Background: a cable winch on the left of a wearer's back needs a rigid hood. Datum: x from the end nearest the spine, y up from the base's centreline, z from the base's underside.

- Base: 104 × 70 mm, corners R8, top at z = 3. M3 inserts at x = 6.5 and 97.5, y = ±28.5, tops at z = 7.
- The winch reaches z = 47.5 near x = 18.
- The cable leaves downward at x = 18.4, z = 19.5, through a ceramic guide (shank 6 × 5 mm, flange 10.5 mm). It pulls 60 N and turns by up to 20° there.
- A cord boot, bore 9.1 mm and 3.95 mm long, is trapped behind that flange.
- A 4 mm lead enters at the spine end, y = 20.6, z = 6.2, in a grommet with a 5 mm waist and 1.5 mm groove.
- A cloth cover slopes over the top: at x = 93, from y = 38 at the base to y = 29 at z = 47, bulging 3 mm outward in between.
- Rain must drain. 40 a year.

At 40 a year a mould does not pay, so the hood is printed in ABS, roof down. Walls are 1.5 mm, which is also the grommet's groove. The roof at z = 50 leaves 1 mm over the winch. The upper side leans in, because a straight wall would push into the cloth.

The cable guide loads the lower wall. Turning 60 N by 20° gives 2 × 60 × sin 10° = 21 N sideways. A pad 17 mm wide and 1.5 mm thick spreads it, and a 9 mm nozzle stands 4 mm beyond the pad, just enough for the boot. The nozzle's layers run along its axis. Its 6.2 mm socket leaves 0.1 mm all round for glue.

The screws sit in corner recesses open from above, on 3 mm of plastic. The lead's slot is open at the bottom, so the hood drops over a lead already in place. Two 3 mm holes in the lower wall let water out.

The part in CadQuery (millimetres):

```python
"""Left hand hood. The right hand one is drawn first, with y up; the result is its mirror image, in which y points down."""

import math
import cadquery as cq

LEAD_Y = 20.6
POD_L, POD_W, POD_H, POD_R, POD_WALL, POD_FLOOR = 104, 70, 50, 8, 1.5, 3
HOOD_LEVELS = [(POD_FLOOR, 0, 0, 0), (20, 0, 0, 0), (39, 0, 6, 0), (POD_H, 11, 14, 7)]  # z, and how far the lower side, the upper side and the ends lean in
HOOD_SCREWS = [(x, y) for x in (6.5, POD_L - 6.5) for y in (-28.5, 28.5)]
INSERT_TOP = 7
HOOD_SEAT = 10
RECESS_R = 3.1
GROMMET_D = 6.4
GROMMET_WAIST = 5
NOTCH_Z = POD_FLOOR + GROMMET_D / 2
DRAIN_D, DRAIN_X, DRAIN_Z = 3, (40, 86), 9
AXIS_Z = 30
WINCH_AT = 5
BEARING_W = 5
LIP = 1.5
CORE_D = 20
WIRE_D = 1
WIRE_R = (CORE_D + WIRE_D) / 2  # the wire leaves on the body's side of the spool, and runs straight to its ceramic guide
WALL_T = LIP + BEARING_W
GUARD_T = 13.8
GUARD_Z = WALL_T + GUARD_T / 2
EYELET_D = 6
EYELET_L = 5
NOZZLE_D = 9
NOZZLE_L = 5.5
NOZZLE_PAD = 1.5
WIRE_EXIT = 4
BOND = 0.1
WIRE_OUT = (WINCH_AT + GUARD_Z, AXIS_Z - WIRE_R)  # x and z of the nozzle in a pod's lower wall


def pod_outline(inset, z, lower=0, upper=0, end=0):
    return (
        cq.Sketch()
        .rect(POD_L - 2 * (inset + end), POD_W - 2 * inset - lower - upper)
        .vertices()
        .fillet(POD_R - inset)
        .moved(cq.Location(cq.Vector(POD_L / 2, (lower - upper) / 2, z)))
    )


def hood_body(inset):
    *walls, knee, roof = HOOD_LEVELS
    levels = [*walls, (knee[0] - 0.4 * inset, *knee[1:]), (roof[0] - inset, *(lean - 0.4 * inset for lean in roof[1:]))]
    return cq.Workplane("XY").placeSketch(*[pod_outline(inset, *level) for level in levels]).loft(ruled=True)


def hood_corners(z, r):
    """The four corners, rounded about their screws."""
    return (
        cq.Workplane("XY", origin=(0, 0, z))
        .pushPoints([(x + math.copysign(2 * r, x - POD_L / 2), y + math.copysign(2 * r, y)) for x, y in HOOD_SCREWS])
        .rect(6 * r, 6 * r)
        .extrude(POD_H)
        .edges("|Z")
        .fillet(r)
    )


def hood_shell(outer, room):
    # drains, in the lowest wall
    drains = (
        cq.Workplane("XZ", origin=(0, -POD_W / 2, DRAIN_Z))
        .pushPoints([(x, 0) for x in DRAIN_X])
        .circle(DRAIN_D / 2)
        .extrude(1.5 * POD_WALL, both=True)
    )
    return (
        hood_corners(INSERT_TOP, RECESS_R + POD_WALL)
        .intersect(outer)
        .union(outer.cut(room))
        .cut(hood_corners(HOOD_SEAT, RECESS_R))  # the screws are reached from outside
        .copyWorkplane(cq.Workplane("XY", origin=(0, 0, HOOD_SEAT)))
        .pushPoints(HOOD_SCREWS)
        .hole(2 * 1.7, HOOD_SEAT - INSERT_TOP)
        .cut(drains)
    )


def make_right_hand_hood():
    shell = hood_shell(hood_body(0), hood_body(POD_WALL))
    # spreads the wire's side pull
    pad = cq.Workplane("XY", origin=(WIRE_OUT[0], -POD_W / 2 - NOZZLE_PAD / 2, POD_FLOOR)).box(
        17, NOZZLE_PAD, WIRE_OUT[1] + 8 - POD_FLOOR, centered=(True, True, False)
    )
    nozzle = cq.Workplane("XZ", origin=(WIRE_OUT[0], -POD_W / 2, WIRE_OUT[1])).circle(NOZZLE_D / 2).extrude(NOZZLE_L)
    # comes down over the lead's grommet
    notch = (
        cq.Workplane("YZ", origin=(0, LEAD_Y, POD_FLOOR))
        .slot2D(2 * (NOTCH_Z - POD_FLOOR) + GROMMET_WAIST, GROMMET_WAIST, 90)
        .extrude(POD_WALL + 1)
    )
    return (
        shell.union(pad)
        .union(nozzle)
        .copyWorkplane(cq.Workplane("XZ", origin=(WIRE_OUT[0], -POD_W / 2 - NOZZLE_L, WIRE_OUT[1])))
        .cboreHole(WIRE_EXIT, EYELET_D + 2 * BOND, EYELET_L, NOZZLE_L + POD_WALL + 0.5)  # the ceramic guide is bonded in
        .cut(notch)
    )


result = make_right_hand_hood().mirror("XZ")
```
